This part fixes a swivel caster to a trolley and carries its swivel head. Datum: the top of the head's pressed cap, on which the part sits.

Above, it screws into a 60 mm square foot, tapped M10, 35 mm deep and countersunk 90 degrees to 12 mm. On some frames it passes an 11 mm hole in 15 mm plate and takes a washer and nut, 10 mm together. Fitters tighten it to 50 N m with a flat 17 mm spanner, 4 mm thick. The cap has a raised ring, 51 mm across, 2.35 mm above the datum.

Below, it centres and clamps two pressings, 5.5 mm thick together, with 12.2 mm holes. An M10 lock nut, 11.4 mm high, on a 2 mm washer holds them with 25 kN. A tyre of 62.5 mm radius turns about an axle 38 mm aside and 83.5 mm below the datum.

The worst moment at the foot is 65 N m. Indoors, sometimes wet. 200,000 a year.

Two threads, a spanner grip and a centring pin in one piece suit cold heading and thread rolling. I take boron steel 23MnB4, tempered to class 8.8 and zinc plated: the 25 kN of tightening stays below an M10's proof load of 58 × 580 = 33.6 kN.

- The hexagon is 17 mm across flats and 7 mm high. Beside the cap's ring that leaves 4.65 mm for the 4 mm spanner. Its 17 mm face on an 11 mm hole stays shut up to 25 × (17² + 11²) / (8 × 17) = 75 N m.
- The upper thread is 30 mm long; plate, washer and nut take 25.
- The 12 mm pin is 5 mm long, shorter than the 5.5 mm stack, so the nut clamps the pressings and not the pin.
- The 17 mm tail passes the lock nut by 3 mm and clears the tyre by 7.8 mm.
- Each thread starts with a plain 9 mm neck, 1.5 mm long, as run-out for rolling. The countersink clears the upper one.

The part in CadQuery (millimetres):

```python
"""Stem. Thread, hexagon and kingpin in one; the origin lies on the hexagon's top, 7 mm above the brief's datum."""

from math import cos, radians, tan
import cadquery as cq

STEM_D, STEM_L, STEM_CHAMFER = 10, 30, 1  # ISO 261 M10
NECK_D, NECK_L, NECK_FILLET = 9, 1.5, 0.6  # the thread's blank, left plain for one pitch at its foot
HEX_AF, HEX_H = 17, 7  # ISO 691; a flat 17 mm spanner, 4 thick, passes between the cap's ring and the trolley
HEX_CHAMFER = 30
PIN_D = 12
PIN_FILLET = 0.2
PIN_L, TAIL_L = 5, 17  # its M10 tail takes a lock nut, since a tempered stem can't be riveted


def hexagon(flats, height):
    """A hexagon standing on z = 0, chamfered at both ends."""
    r, slope = flats / 2, tan(radians(HEX_CHAMFER))
    envelope = (
        cq.Workplane("XZ")
        .polyline([(0, 0), (r, 0), (r + 2, 2 * slope), (r + 2, height - 2 * slope), (r, height), (0, height)])
        .close()
        .revolve(360, (0, 0), (0, 1))
    )
    return cq.Workplane("XY").polygon(6, flats / cos(radians(30))).extrude(height).intersect(envelope)


def stud(length):
    """An M10 end standing on z = 0: fillet, neck, thread and chamfer."""
    return (
        cq.Workplane("XZ")
        .moveTo(0, -1)
        .lineTo(PIN_D / 2, -1)
        .lineTo(PIN_D / 2, 0)
        .lineTo(NECK_D / 2 + NECK_FILLET, 0)
        .tangentArcPoint((NECK_D / 2, NECK_FILLET), relative=False)
        .lineTo(NECK_D / 2, NECK_L)
        .lineTo(STEM_D / 2, NECK_L + 0.3)
        .lineTo(STEM_D / 2, length - STEM_CHAMFER)
        .lineTo(STEM_D / 2 - STEM_CHAMFER, length)
        .lineTo(0, length)
        .close()
        .revolve(360, (0, 0), (0, 1))
    )


pin = cq.Workplane("XY", origin=(0, 0, -HEX_H)).circle(PIN_D / 2).extrude(-PIN_L)
reach = PIN_D / 2 + 0.5
pin_foot = cq.selectors.BoxSelector(
    (-reach, -reach, -HEX_H - 0.5), (reach, reach, -HEX_H + 0.5), boundingbox=True
)
tail = stud(TAIL_L).rotate((0, 0, 0), (1, 0, 0), 180).translate((0, 0, -HEX_H - PIN_L))

result = (
    hexagon(HEX_AF, HEX_H)
    .translate((0, 0, -HEX_H))
    .union(pin)
    .edges(pin_foot)
    .fillet(PIN_FILLET)
    .union(stud(STEM_L))
    .union(tail)
)
```
